- A foot pedal frees the wheel brakes of a floor robot. This lever carries its pad and pulls the brake cable.
- Datum: the pivot axis, and the outer face of the fixed bracket beside it.
- Pivot: an 8 mm shoulder in a 10 mm bush whose flange is 1 mm thick. A fixed 8 mm stop screw stands 28 mm above it and must limit the swing to 13°.
- Pad: sits on a level face 9 mm below the pivot. Its 4.2 mm tapping screws are 97 and 104 mm behind the pivot, 10 and 22 mm inboard of the datum face.
- Behind and below the pivot: spring peg M4 at 28 and 18; cable anchor M4 at 37 and 7; lock-on plunger M8 × 1 at 28 and 36.
- An 8 mm proximity switch, 24 behind and 1 below, must see the lever only when it is up.
- Load: 300 N on the pad, 89 mm behind the pivot.
- 2,000 a year.

Most of the interfaces lie in one upright plane and only the pad needs a level face. One 4 mm S235 blank with a single bend gives both. It is laser-cut, tumbled because hands and shoes meet its edges, and powder coated.

At 13° the pad's middle sinks 89 × sin 13° = 20 mm. A short slot round the stop screw sets both ends of the swing. Under 300 N the screw takes up to 300 × 89 / 28 = 950 N.

The arm behind the cable anchor is 24 mm deep. Where it begins, 48 mm behind the pivot, it bears 300 × 41 = 12.3 N m, or 32 MPa. The neck over the pivot hole, 27 mm wide and 23 mm below the stop screw, bears more: 950 × 23 = 21.9 N m, or 45 MPa. S235 yields at 235 MPa.

The upper edge beside the switch lies 3 mm above the pivot. With the pedal up it covers the switch; pressed, it sinks below the switch's centre.

The pivot hole is reamed for the bush. Peg, anchor and plunger screw straight into the plate.

CAD program (CadQuery, mm):

```python
"""Pedal lever, in its place on the robot with the pedal up: x is outboard, y forward, z up from the floor.
The pivot axis lies at y = -240, z = 112, and the fixed bracket's outer face at x = 255."""

import math
import cadquery as cq

FAR = 1000
BRACKET_T = 4
PEDAL_X, PEDAL_PIVOT, PEDAL_SWING, PEDAL_STOP = 258, (-240, 112), 13, 28
PAD_AT = (260, -329, 103)
PAD_YAW = 28
PAD_SCREWS = (-31, -17)
PEDAL_SPRING = (-268, 94, 158)
PEDAL_WIRE = (-277, 105)
PEDAL_LATCH = (-268, 76)


def polar(radius, degrees):
    return radius * math.cos(math.radians(degrees)), radius * math.sin(math.radians(degrees))


def pad_screws():
    return [(PAD_AT[0] + polar(r, PAD_YAW)[0], PAD_AT[1] + polar(r, PAD_YAW)[1]) for r in PAD_SCREWS]


def stop_slot(pivot, radius, swing):
    """For the stop screw that stands over a pivot."""
    chord = 2 * radius * math.sin(math.radians(swing / 2))
    u, v = polar(radius * math.cos(math.radians(swing / 2)), 90 - swing / 2)
    return (
        cq.Workplane("YZ")
        .center(pivot[0] + u, pivot[1] + v)
        .slot2D(chord - 0.5 + 8.55, 8.55, -swing / 2)
        .extrude(FAR)
    )


(y, z), x, top = PEDAL_PIVOT, PEDAL_X + BRACKET_T / 2, PAD_AT[2]

# Upright plate
plate = (
    cq.Workplane("YZ", origin=(x - BRACKET_T, 0, 0))
    .polyline([
        (y - 16, 66), (y + 11, z - 8), (y + 16, z + 40), (y - 15, z + 40), (y - 15, z + 3),
        (-280, z + 3), (-288, 90), (-322, 90), (-322, 66),
    ])
    .close()
    .extrude(BRACKET_T)
)
plate = plate.edges("|X and >Z").fillet(6)
plate = (
    plate.edges("|X")
    .edges(cq.selectors.BoxSelector((x - 10, y - 17, 65), (x + 10, y + 12, z - 7)))
    .fillet(10)
)
plate = (
    plate.edges("|X")
    .edges(cq.selectors.BoxSelector((x - 10, -289, 89), (x + 10, y - 14, z + 4)))
    .fillet(3)
)

# Folded pad flange, bent with an inner radius of the sheet's thickness
flange = (
    cq.Workplane("XZ", origin=(0, -322, 0))
    .polyline([
        (x, 66), (x, top), (224, top), (224, top - BRACKET_T),
        (x - BRACKET_T, top - BRACKET_T), (x - BRACKET_T, 66),
    ])
    .close()
    .extrude(350 - 322)
)
flange = flange.edges("|Y and >X and >Z").fillet(2 * BRACKET_T)
flange = (
    flange.edges("|Y")
    .edges(cq.selectors.NearestToPointSelector((x - BRACKET_T, -336, top - BRACKET_T)))
    .fillet(BRACKET_T)
)

lever = (
    plate.union(flange)
    .cut(stop_slot(PEDAL_PIVOT, PEDAL_STOP, PEDAL_SWING))
    .cut(cq.Workplane("YZ").pushPoints([PEDAL_PIVOT]).circle(10 / 2).extrude(FAR))
    .cut(cq.Workplane("YZ").pushPoints([PEDAL_SPRING[:2], PEDAL_WIRE]).circle(4 / 2).extrude(FAR))
    .cut(cq.Workplane("YZ").pushPoints([PEDAL_LATCH]).circle(8 / 2).extrude(FAR))
    .cut(cq.Workplane("XY").pushPoints(pad_screws()).circle(4.5 / 2).extrude(FAR))
)

result = lever
```
